This is the floor of a racing quadcopter's body, 500 a year, used over wet grass with 3 mm of ground clearance. Measured from the frame's centre (x across, y to the rear), eight M3 screws come down through the arm stacks at (±30.0, −29.3), (±20.9, −23.2), (±30.4, 28.8) and (±21.3, 22.6), and the floor must hold their threads against up to 127 N each in flight. It also carries a 36 mm board on a 30.5 mm M3 pattern centred at y −0.3, cable ties through 2.5 mm holes at (±12, 4.5), two upright 2 mm plates at x ±11 with tabs 7 mm long and 3 mm deep centred at y −27.5, and a separate 2 mm tail floor on top, screwed from below at (0, 9) and (0, 61), whose board has its front two M3 screws at (±15.25, 31.25).

The plate has to be light and still hold eight threads, so it is routed from 3 mm phenolic, which weighs about half as much as aluminium. The root holes are 4.25 mm, for knurled press nuts put in from below. Their 1.5 mm heads pull against the underside and stay within the ground clearance.

Ears reach out to the outer arm screws, and the waist between them is 41.4 mm wide. Behind the rear ears only a 10 mm spine runs on to y 65.5, because the tail floor needs holding only at its two screws.

The mortises are 2.3 x 7.3 mm, for sheet whose thickness varies, and their ends are relieved so that square tabs seat fully. A 20 x 22.5 mm window cools the board, and two smaller ones let leads through.

The part in build123d (millimetres):

```python
"""Bottom plate."""

from math import cos, radians, sin
from build123d import *

BOTTOM_T = 3
SIDE_T = 2
M3_HOLE = 3.2
PRESS_NUT_HOLE = 4.25
RELIEF_R = 0.8
KEY_PLAY = 0.3  # wherever a slot takes a sheet, whose thickness strays by 0.2
WHEELBASE, DIAGONAL_ANGLE = 225, 37.5
MOTOR_X = WHEELBASE / 2 * cos(radians(DIAGONAL_ANGLE))
MOTOR_Y = WHEELBASE / 2 * sin(radians(DIAGONAL_ANGLE))
FRONT_SWEEP, REAR_SWEEP = 33.5, 34
ROOT_OUTER = 71
ROOT_PITCH = 11
ROOT_HOLES = (-ROOT_OUTER, -ROOT_OUTER - ROOT_PITCH)
CAGE_W = 20  # between the two upright plates
CAGE_X = CAGE_W / 2 + SIDE_T / 2
TAB_Y = -27.5
TAB_L = 7
WAIST_X = 20.7
SPINE_X, SPINE_END, SPINE_SCREWS_Y = 5, 65.5, (9, 61)  # the bottom plate runs on under the tail plate as a spine
SPINE = [(SPINE_X, SPINE_END, 4), (SPINE_X, 38, 4)]
REAR_EAR = [(33.3, 34.3, 5), (37.6, 27.9, 5), (WAIST_X, 12.7, 8)]
WAIST_END = (WAIST_X, -13.5, 8)
FRONT_EAR = [(37.2, -28.5, 5), (31.6, -36.9, 5)]
BOTTOM_NOSE = [(20, -29.3, 9), (12.8, -33.5, 4), (12, -38.8, 1)]
STACK_PATTERN, FRONT_STACK_Y, REAR_STACK_Y = 30.5, -0.3, 46.5
FRONT_TIE_HOLE = (12, 4.5)
TIE_HOLE_D = 2.5
BOARD_WINDOW = [(10, -20, 4), (10, 2.5, 4)]  # cools the flight controller
LEAD_WINDOW = [(6.5, 13, 1.3), (9.5, 13, 1.3), (11.5, 23, 2), (9.5, 27, 1.3), (6.5, 22, 3)]


def mirrored(corners):
    """The other half of an outline, running back."""
    return [(-x, y, r) for x, y, r in reversed(corners)]


def outline(corners):
    """A face through corners (x, y, radius)."""
    with BuildSketch(mode=Mode.PRIVATE) as face:
        turn = sum(a[0] * b[1] - a[1] * b[0] for a, b in zip(corners, corners[1:] + corners[:1]))
        Polygon(*[c[:2] for c in (corners if turn > 0 else corners[::-1])], align=None)
        for x, y, r in corners:
            if r:
                fillet(face.vertices().sort_by_distance((x, y, 0))[0], r)
    return face.sketch


def motor_place(side, end, z=0):
    """A motor's axis with x along its arm; side is 1 or -1 in x, end is -1 at the front and 1 at the rear."""
    sweep = end * (REAR_SWEEP if end > 0 else FRONT_SWEEP)
    return Location((side * MOTOR_X, end * MOTOR_Y, z), (0, 0, sweep if side > 0 else 180 - sweep))


def root_points(end, places=ROOT_HOLES):
    return [(motor_place(side, end) * Pos(along, 0)).position for side in (1, -1) for along in places]


SPINE_POINTS = [(0, y) for y in SPINE_SCREWS_Y]

half = SPINE + REAR_EAR + [WAIST_END] + FRONT_EAR + BOTTOM_NOSE
with BuildPart() as plate:
    with BuildSketch():
        add(outline(half + mirrored(half)))
        add([outline(window) for window in (BOARD_WINDOW + mirrored(BOARD_WINDOW), LEAD_WINDOW, mirrored(LEAD_WINDOW))], mode=Mode.SUBTRACT)
        with Locations((CAGE_X, TAB_Y), (-CAGE_X, TAB_Y)):  # mortises for the side plates' tabs
            Rectangle(SIDE_T + KEY_PLAY, TAB_L + KEY_PLAY, mode=Mode.SUBTRACT)
            with GridLocations(0, TAB_L + KEY_PLAY - 2 * RELIEF_R, 1, 2):
                SlotCenterToCenter(SIDE_T + KEY_PLAY, 2 * RELIEF_R, mode=Mode.SUBTRACT)
    extrude(amount=BOTTOM_T)
    with Locations(*root_points(1), *root_points(-1)):
        Hole(PRESS_NUT_HOLE / 2)
    with Locations(*SPINE_POINTS):
        Hole(M3_HOLE / 2)
    with Locations((0, FRONT_STACK_Y), (0, REAR_STACK_Y)), GridLocations(STACK_PATTERN, STACK_PATTERN, 2, 2):
        Hole(M3_HOLE / 2)
    with Locations((0, FRONT_TIE_HOLE[1])), GridLocations(2 * FRONT_TIE_HOLE[0], 0, 2, 1):
        Hole(TIE_HOLE_D / 2)

result = plate.part
```
